This piece joins a robot finger to the bone behind it and gives it two movements: 120° of bending and 30° of sideways spread, each ending on a firm stop.

Measure from the bending axis:
- The axle is 4.46 mm in diameter. The finger's first link and a drive lever run on either side, their inner faces 5.2 mm apart. Seen from behind, the lever is on the right, where the axle is put in, and the spread swings the finger to the left.
- Each carries a stop lug reaching inward from 3.8 to 6 mm radius. The link's spans 34°, centred 20° above straight ahead; the lever's spans 22°, centred at 24°, and travels 130°.
- The bone ends in a fork. Its slot lies 0 to 2.5 mm above the axis, its root 9.5 mm behind, and a 2.5 mm pin crosses it 7 mm behind. The fork's front end is rounded at 2.3 mm radius about the pin, so it reaches to 4.7 mm behind the axis.

The drive puts up to 0.56 N m on a stop. Quantity: 60 a year.

Two crossed axes 7 mm apart suggest a drum for bending with a flat tongue behind it for the spread. Both are milled in one piece of 7075 from two sides.

The drum is 10 mm across and 5 mm wide, which leaves 0.1 mm to each neighbour. Over 154° it is cut down to 3.3 mm radius. That is the link's 120° of travel plus its 34° lug, and the lever's lug runs in the same recess beside it. The ends of the recess are the stops. About 1 mm of wall remains round the 4.5 mm bore there.

The tongue is 2.3 mm thick, with 0.1 mm of play above and below in the slot. Its tail does the stopping for the spread: one half is square and rests on the fork's root, the other is bevelled at 30° and meets the root at the end of the movement. The pin hole is 2.56 mm, so the tongue turns on the pin.

The drum's back is cut flat 3.6 mm behind the axis, 1.1 mm clear of the fork. The two inner corners where the tongue leaves it have a 1 mm radius. Milling from two sides cannot cut both sharp, and a sharp corner would weaken the tongue where it carries the load of the stops. The radii end 0.1 mm short of the fork, whose round front keeps that gap through the whole spread.

The part in CadQuery (millimetres):

```python
"""Knuckle. The bending axis is z, with the origin in the middle of the drum; x points ahead, y up and z to the right."""

import math
import cadquery as cq

MP_RANGE = 120
SPREAD = 30
FACE_PLAY = 0.1
MAIN_BORE = 4.5
LEAD = 0.3
DRUM_R, DRUM_W, DRUM_BACK, TRACK_R = 5, 5, 3.6, 3.3
LUG_ANGLE = 20
LUG_HALF = 17
SPREAD_X, TAIL, FORK = -7, 2.5, (-2.5, 0, 2.5, 5)  # spread pin behind the flexion axis; tongue behind the pin; heights of the fork's four faces
SPREAD_PIN = 2.5
SPREAD_PLAY = 0.06
ROOT_R = 1  # inner corners between tongue and drum; they end 0.1 mm short of the fork


def polar(radius, angle, centre=(0, 0)):
    return centre[0] + radius * math.cos(math.radians(angle)), centre[1] + radius * math.sin(math.radians(angle))


def sector(inner, outer, start, end, radius):
    """Part of a ring between two angles, with rounded corners."""
    middle = (start + end) / 2
    return (
        cq.Workplane("XY", origin=(0, 0, -DRUM_W))
        .moveTo(*polar(inner, start))
        .threePointArc(polar(inner, middle), polar(inner, end))
        .lineTo(*polar(outer, end))
        .threePointArc(polar(outer, middle), polar(outer, start))
        .close()
        .extrude(2 * DRUM_W)
        .edges("|Z")
        .fillet(radius)
    )


def stop_track(top, travel):
    return sector(TRACK_R, 7, top - travel - LUG_HALF, top + LUG_HALF, 1.05)


def drum_and_tongue(spread):
    """The square half of the tongue's tail rests on the fork's root; the bevelled half meets it at the end of the spread."""
    half = DRUM_W / 2
    drum = (
        cq.Workplane("XY", origin=(0, 0, -half))
        .circle(DRUM_R)
        .extrude(DRUM_W)
        .cut(cq.Workplane("XY").box(8 - DRUM_BACK, 16, 2 * DRUM_W).translate((-(8 + DRUM_BACK) / 2, 0, 0)))
    )
    corner = (TAIL - half * math.sin(math.radians(spread))) / math.cos(math.radians(spread))
    tongue = (
        cq.Workplane("XZ", origin=(0, FORK[2] - FACE_PLAY, 0))
        .polyline([
            (-3, -half),
            (-3, half),
            (SPREAD_X - TAIL, half),
            (SPREAD_X - TAIL, 0),
            polar(-TAIL, spread, (SPREAD_X, 0)),
            (SPREAD_X - corner, -half),
        ])
        .close()
        .moveTo(SPREAD_X, 0)
        .circle((SPREAD_PIN + SPREAD_PLAY) / 2)
        .extrude(FORK[2] - FORK[1] - 2 * FACE_PLAY)
    )
    return drum.union(tongue)


knuckle = (
    drum_and_tongue(SPREAD)
    .edges("|Z")
    .edges(cq.selectors.BoxSelector((-DRUM_BACK - 0.01, 0, -DRUM_W), (-DRUM_BACK + 0.01, FORK[2], DRUM_W)))
    .fillet(ROOT_R)
    .cut(stop_track(LUG_ANGLE, MP_RANGE))
)

# Reamed hole, with a lead-in on the upper face
result = (
    knuckle
    .copyWorkplane(cq.Workplane("XY", origin=(0, 0, DRUM_W / 2)))
    .pushPoints([(0, 0)])
    .cskHole(MAIN_BORE, MAIN_BORE + 2 * LEAD, 90)
)
```
